Design the driven wheel between a servo motor and the hollow reduction gear of a robot's base. Datum is the end face of the reducer's input shaft; distances run away from the reducer.

The input shaft has an outside of Ø42, a bore of Ø29 and six M3 threads on a Ø35.5 circle, which run right through its 3.6 mm flange. The reducer's fixed housing begins 4 mm behind the face, and no screw may touch it.

The motor's pinion has 40 teeth of module 1, 20°, on an axis 50 mm away. Its teeth run from 0.5 mm behind the face to 8.5 mm in front and are thinned by 0.025 mm. The pair should have 0.05 mm of backlash. A cable tube of Ø28 passes through the middle.

The room is Ø66, with a floor at 12.5 mm, and filled with grease. The wheel carries up to 3 N m at 3,300 rpm. Volume: 400 a year.

With module 1 and a 50 mm centre distance, a 40-tooth pinion needs a wheel of 60 teeth. Its tip is Ø62, which leaves 2 mm to the room's wall. The teeth are 8 mm wide, so the pinion overlaps them by 0.5 mm at both ends. Each tooth is thinned by 0.025 mm for the other half of the backlash.

Tooth force is only 3 N m / 0.03 m = 100 N. Wear at 3,300 rpm matters more, so the wheel is 42CrMo4, hobbed, with induction-hardened teeth.

A collar 2 mm deep fits over the Ø42 shaft end and centres the wheel; it is ground, since runout here disturbs the mesh. The Ø29 bore clears the tube by 0.5 mm.

Six M3 × 12 screws go through 8.8 mm of wheel. A 0.8 mm boss under their heads holds their tips 0.8 mm clear of the reducer's housing, and the heads still clear the floor by 0.7 mm.

The model, in CadQuery:

```python
"""A1 gear. The end face of the reducer's input shaft is at z = -33.5, and the brief's distances run from there toward -z."""

import math
import cadquery as cq

bore, input_end, input_d, input_pcd = 29, -33.5, 42, 35.5
module, teeth, low, wide, hub = 1, 60, -41.5, 8, 46  # low: underside of the teeth
INPUT_SCREW_CLEARANCE = 3.4
BACKLASH = 0.05
GEAR_BOSS = 0.8  # raises the heads of a gear's screws, so that their tips turn clear of the unit's housing
EDGE = 0.3  # the chamfer on small pieces


def polar(radius, angle):
    return radius * math.cos(math.radians(angle)), radius * math.sin(math.radians(angle))


def involute_wheel(plane, module, teeth):
    """The outline of a spur gear, 20 degrees, with a tooth on +x."""
    pitch, pressure = module * teeth / 2, math.radians(20)
    base, tip, root = pitch * math.cos(pressure), pitch + module, pitch - 1.25 * module

    def half(radius):
        at = math.acos(base / max(radius, base))
        return math.degrees((math.pi * module - BACKLASH) / (4 * pitch) + math.tan(pressure) - pressure - math.tan(at) + at)

    step = 360 / teeth
    wheel = plane.moveTo(*polar(root, -half(root)))
    for k in range(teeth):
        rise, fall = ([polar(r, k * step + way * half(r)) for r in (root, pitch, tip)] for way in (-1, 1))
        wheel = (
            wheel.threePointArc(rise[1], rise[2])
            .threePointArc(polar(tip, k * step), fall[2])
            .threePointArc(fall[1], fall[0])
            .threePointArc(polar(root, (k + 0.5) * step), polar(root, (k + 1) * step - half(root)))
        )
    return wheel.close()


seat = low - GEAR_BOSS
end = input_end + 2

body = cq.Workplane("XY").workplane(offset=seat).circle(hub / 2).extrude(end - seat)
toothed = involute_wheel(cq.Workplane("XY").workplane(offset=low), module, teeth).extrude(wide)

result = (
    toothed.union(body)
    .faces(">Z").workplane(origin=(0, 0, 0)).hole(input_d, end - input_end)
    .faces("<Z").workplane(origin=(0, 0, 0)).hole(bore)
    .faces("<Z or >Z").edges().chamfer(EDGE)
    # Gear screws
    .faces("<Z").workplane(origin=(0, 0, 0))
    .polarArray(input_pcd / 2, 0, 360, 6)
    .hole(INPUT_SCREW_CLEARANCE)
)
```
